The last piece on a small thruster's propeller shaft holds the propeller on and lets the water close smoothly behind the hub. Distances run aft from the washer it bears on.

- Shaft end: M5 thread, ending at 6 mm.
- Washer: 11 mm diameter, 1 mm thick, over a nylon hub of 16 mm diameter.
- Clamping force 800 N, from 0.8 N m. Running astern adds up to 79 N of pull.
- Depot staff tighten and loosen it inside an 82 mm duct with a simple tool; thread locker is used.
- It should be short, since the duct ends at 10 mm.
- Sea water.
- 1,000 a year.

Nut and fairing are one piece: an ogive 10 mm long, 10.4 mm across its base, which just stays on the washer, and falling to a 3 mm flat at the tip. The hub is 16 mm across, so a flat step of 2.8 mm is left round the base, and the water breaks away there; to remove it, washer and base must both be 16 mm across. Hexagon flats would spoil the flow, so a 2 mm cross hole takes a plain pin as the lever. The pin must be at most 37 mm long, to slide in between duct and nut, and of hardened steel: 0.8 N m, pushed at one end 30 mm out, bends it at about 900 MPa, and a soft one would give. It sits 7.2 mm from the base, where its edge clears the shaft's end by 0.2 mm.

The thread is 7.2 mm deep and uses all 6 mm of the shaft. The tap needs 8.8 mm of drilled depth. An ordinary 118° point would add about 1.3 mm and break through the tip, so the hole is finished flat and leaves 1.2 mm of metal.

6061-T6 is ample for 800 N on an M5 thread of that length. The ogive is turned from bar first, then held in jaws formed to its shape for the thread. The cross hole is drilled in a jig, and tumbling and anodising follow.

The part in OpenSCAD (millimetres):

```openscad
// Spinner nut.

$fn = 96;

LENGTH = 158;
PITCH = 0.8;  // ISO 261 coarse thread, M5
THREAD_SINK = 0.2;  // chamfer at the mouth of a blind thread
HUB_L = 21;
HUB_AT = 126;
WASHER_T = 1;
SPINNER_D = 10.4;
SPINNER_NOSE_D = 6;
SPINNER_NOSE_L = 1.3;
SPINNER_TIP_D = 3;
SPINNER_FLANK_R = 32;
SPINNER_NOSE_R = 1.8;
TOMMY_D = 2;
TOMMY_AT = 155.2;
SPINNER_TAP_L = 7.2;
SHAFT_D = 5;
WASHER_AT = HUB_AT + HUB_L;
SPINNER_AT = WASHER_AT + WASHER_T;
SPINNER_L = LENGTH - SPINNER_AT;
eps = 0.01;

// The points of a clockwise arc of radius r, after start and up to end.
function arc(start, end, r, steps = 24) =
    let (
        chord = end - start,
        l = norm(chord),
        centre = (start + end) / 2 + [chord.y, -chord.x] / l * sqrt(r * r - l * l / 4),
        from = atan2(start.y - centre.y, start.x - centre.x),
        sweep = 2 * asin(l / 2 / r)
    )
    [for (i = [1 : steps])
        i == steps ? end
        : centre + r * [cos(from - sweep * i / steps), sin(from - sweep * i / steps)]];

// The cutter of a blind tapped hole below z = 0: countersink, thread, and the flat-bottomed tap drill two pitches deeper.
module tapped(d, depth, sink = THREAD_SINK) {
    core = (d - PITCH) / 2;
    floor_z = -depth - 2 * PITCH;
    rotate_extrude()
        polygon([
            [0, eps], [0, floor_z], [core, floor_z], [core, -depth],
            [d / 2, -depth], [d / 2, -THREAD_SINK], [d / 2 + sink, 0], [d / 2 + sink, eps]
        ]);
}

// From the tip to the base.
function spinner_outside() =
    let (
        tip = [SPINNER_TIP_D / 2, SPINNER_L],
        nose = [SPINNER_NOSE_D / 2, SPINNER_L - SPINNER_NOSE_L],
        base = [SPINNER_D / 2, 0]
    )
    concat([tip], arc(tip, nose, SPINNER_NOSE_R), arc(nose, base, SPINNER_FLANK_R));

module spinner() {
    difference() {
        rotate_extrude()
            polygon(concat([[0, SPINNER_L]], spinner_outside(), [[0, 0]]));
        rotate([180, 0, 0])
            tapped(SHAFT_D, SPINNER_TAP_L);
        translate([0, 0, TOMMY_AT - SPINNER_AT])
            rotate([0, 90, 0])
                cylinder(d = TOMMY_D, h = SPINNER_D, center = true);
    }
}

spinner();
```
